- Carries a caster's wheel and swings round a fixed stem. Heights are from the floor, distances from the stem's axis.
- Axle: M6 bolt at height 37.5, 28 mm behind the axis. It clamps a 27.7 mm wide stack, which must slide in from below.
- Wheel: 75 mm across, 21 wide, floating 0.3 mm each way; keep 2 mm clear.
- Upper balls: 20 of 5 mm, centres on a 32.4 mm circle at height 92.5, pressing down on the fork.
- Lower balls: 16 of 5 mm, on a 26 mm circle at height 86.0, pressing up. Total end play 0.25 mm.
- Fixed parts: a hub about 20 mm across through the middle, a plate 34.5 mm across below the lower balls, and a cover with a 45 mm mouth at height 89.
- Load: 400 N up at the wheel with 170 N backward. Worst ball about 500 N.
- Must swing inside a 150 mm circle. 500,000 a year, indoors.

Two ball tracks and two legs could be three welded pieces, but welding would distort the tracks. One sheet of 2 mm DC01 does it all: drawn, coined, trimmed, pierced, carbonitrided and zinc plated.

The crown folds from one track into the other. The upper groove lies outside and the lower one inside, with their centres 7.2 mm apart: two 2.6 mm radii plus the sheet. Both are coined in one stroke, which holds the play. The 22 mm centre hole clears the hub by 1 mm.

The skirt is 43 mm across, so it runs under the 45 mm cover and clears the lower plate by about 2 mm a side. Behind it the form runs out into a channel 32 mm wide, with a ledge over the wheel. That leaves 28 mm between the legs, 0.3 more than the stack; the nut draws them in.

The legs are broad at the crown and taper to round ends of 9 mm radius. Their 6.4 mm holes are pierced after forming, so that they line up.

The part in FreeCAD (millimetres):

```python
"""Fork. Crown with a ball groove on each face, skirt, ledge and legs, of one sheet.

The stem's axis is the z axis, z = 0 lies 95 mm above the floor, and the wheel trails toward -x.
"""

import FreeCAD as App
import Part
from FreeCAD import Vector
from math import asin, atan2, cos, hypot, radians, sin, sqrt

WHEEL_D = 75
TRAIL = 28
SWIVEL_HEIGHT = 95
SEAT_Z, RIM_Z, LEDGE_Z = 6, -6, -8.5
AXLE_Z = WHEEL_D / 2 - SWIVEL_HEIGHT
BALL_D, TRACK_R = 5, 2.6
UPPER_R = 16.2
UPPER_Z = -2.5
LOWER_R = 13
TRACK_OFF, FLANK_LAND = TRACK_R - BALL_D / 2, 0.1
FORK_T, FORK_W = 2, 32
HORN_D, HORN_BEND, HORN_BLEND, LEDGE_BEND = 43, 3, 5, 3.5
EYE_R, EYE_BACK, EYE_FRONT = 9, 174, -31  # a leg's round end, and the angles at which its edges leave it
HEEL, LEDGE_LIP = (-32, LEDGE_Z - LEDGE_BEND), 2  # top of a leg's back edge
NOSE, NOSE_RISE, FRONT_R = (13.5, -15.5), 4, 220  # top of its front edge
CROWN_HOLE, AXLE_HOLE = 22, 6.4
WELL_R, WELL_BEND, WELL_RISE = 6, 2, 4.6  # the crown sinks inside the lower groove, and is pierced on that slope
FOOT_Z = AXLE_Z - 2 * EYE_R
UPPER_GROOVE_Z = UPPER_Z + TRACK_OFF
LOWER_GROOVE_Z = UPPER_GROOVE_Z - sqrt((2 * TRACK_R + FORK_T) ** 2 + FLANK_LAND ** 2 - (UPPER_R - LOWER_R) ** 2)
BROW_R = HORN_D / 2 - HORN_BEND
BROW_Z = UPPER_GROOVE_Z - sqrt((TRACK_R + HORN_BEND) ** 2 + FLANK_LAND ** 2 - (BROW_R - UPPER_R) ** 2)
CROWN_BENDS = [(0, LOWER_GROOVE_Z + WELL_RISE - WELL_BEND, 0),
               (WELL_R, LOWER_GROOVE_Z + WELL_RISE, -WELL_BEND),
               (LOWER_R, LOWER_GROOVE_Z, TRACK_R + FORK_T),
               (UPPER_R, UPPER_GROOVE_Z, -TRACK_R),
               (BROW_R, BROW_Z, HORN_BEND),
               (HORN_D / 2, FOOT_Z, 0)]


def on_bend(bend, slope):
    r, z, a = bend
    return Vector(r - a * sin(slope), 0, z + a * cos(slope))


def pressed_line(bends):
    """Straights laid tangent to the bends and joined by arcs."""
    edges = []
    last_slope = last_end = None
    for bend, next_bend in zip(bends, bends[1:]):
        (r0, z0, a), (r1, z1, b) = bend, next_bend
        slope = atan2(z1 - z0, r1 - r0) + asin((b - a) / hypot(r1 - r0, z1 - z0))
        start, end = on_bend(bend, slope), on_bend(next_bend, slope)
        if edges:
            middle = on_bend(bend, (last_slope + slope) / 2)
            edges.append(Part.Arc(last_end, middle, start).toShape())
        edges.append(Part.LineSegment(start, end).toShape())
        last_slope, last_end = slope, end
    return edges


def horn():
    """The outside of the fork's drawn form, solid and untrimmed: a round crown that runs out into a channel."""
    length = TRAIL + 2 * EYE_R
    channel = Part.makeBox(length, FORK_W, LEDGE_Z - FOOT_Z, Vector(-length, -FORK_W / 2, FOOT_Z))
    ledge_edges = [e for e in channel.Edges
                   if e.CenterOfMass.z > LEDGE_Z - 1 and abs(e.CenterOfMass.y) > FORK_W / 4]
    channel = channel.makeFillet(LEDGE_BEND, ledge_edges)

    foot = Part.makePolygon([Vector(HORN_D / 2, 0, FOOT_Z), Vector(0, 0, FOOT_Z), Vector(0, 0, CROWN_BENDS[0][1])])
    profile = Part.Face(Part.Wire(pressed_line(CROWN_BENDS) + foot.Edges))
    crown = profile.revolve(Vector(0, 0, 0), Vector(0, 0, 1), 360)

    body = channel.fuse(crown).removeSplitter()
    # the seam where the channel leaves the crown
    seam_box = App.BoundBox(-HORN_D / 2, -HORN_D / 2, AXLE_Z, -HORN_D / 4, HORN_D / 2, RIM_Z)
    seam = [e for e in body.Edges if seam_box.isInside(e.CenterOfMass)]
    return body.makeFillet(HORN_BLEND, seam).Solids[0]


def on_eye(angle):
    return Vector(-TRAIL + EYE_R * cos(radians(angle)), 0, AXLE_Z + EYE_R * sin(radians(angle)))


# legs and skirt
eye_back, eye_front = on_eye(EYE_BACK), on_eye(EYE_FRONT)
nose = Vector(NOSE[0], 0, NOSE[1])
chord = nose - eye_front
sagitta = FRONT_R - sqrt(FRONT_R ** 2 - (chord.Length / 2) ** 2)
front_middle = (eye_front + nose) * 0.5 + Vector(-chord.z, 0, chord.x).normalize() * sagitta
eye_edge = Part.Arc(eye_back, on_eye(270), eye_front).toShape()
front_edge = Part.Arc(eye_front, front_middle, nose).toShape()
upper_edges = Part.makePolygon([
    nose,
    Vector(HORN_D, 0, NOSE[1] + NOSE_RISE),
    Vector(HORN_D, 0, SEAT_Z),
    Vector(HEEL[0], 0, SEAT_Z),
    Vector(HEEL[0], 0, HEEL[1]),
    eye_back,
]).Edges
outline = Part.Face(Part.Wire([eye_edge, front_edge] + upper_edges))
outline = outline.translated(Vector(0, -HORN_D, 0)).extrude(Vector(0, 2 * HORN_D, 0))
# the ledge's rounded lip
lip_start = Vector(HEEL[0], FORK_T - FORK_W / 2, HEEL[1])
lip_end = Vector(HEEL[0], FORK_W / 2 - FORK_T, HEEL[1])
lip = Part.Face(Part.Wire([
    Part.Arc(lip_start, Vector(HEEL[0] - LEDGE_LIP, 0, HEEL[1]), lip_end).toShape(),
    Part.LineSegment(lip_end, lip_start).toShape(),
])).extrude(Vector(0, 0, SEAT_Z - HEEL[1]))
outline = outline.fuse(lip)

axle_hole = Part.makeCylinder(AXLE_HOLE / 2, 2 * HORN_D, Vector(-TRAIL, -HORN_D, AXLE_Z), Vector(0, 1, 0))
crown_hole = Part.makeCylinder(CROWN_HOLE / 2, FORK_T - LEDGE_Z, Vector(0, 0, LEDGE_Z - FORK_T))

outside = horn()
inside = Part.makeSolid(outside.makeOffsetShape(-FORK_T, 1e-4, inter=True))
fork = outside.cut(inside).common(outline).cut(axle_hole).cut(crown_hole)

result = fork
Part.show(result)
```
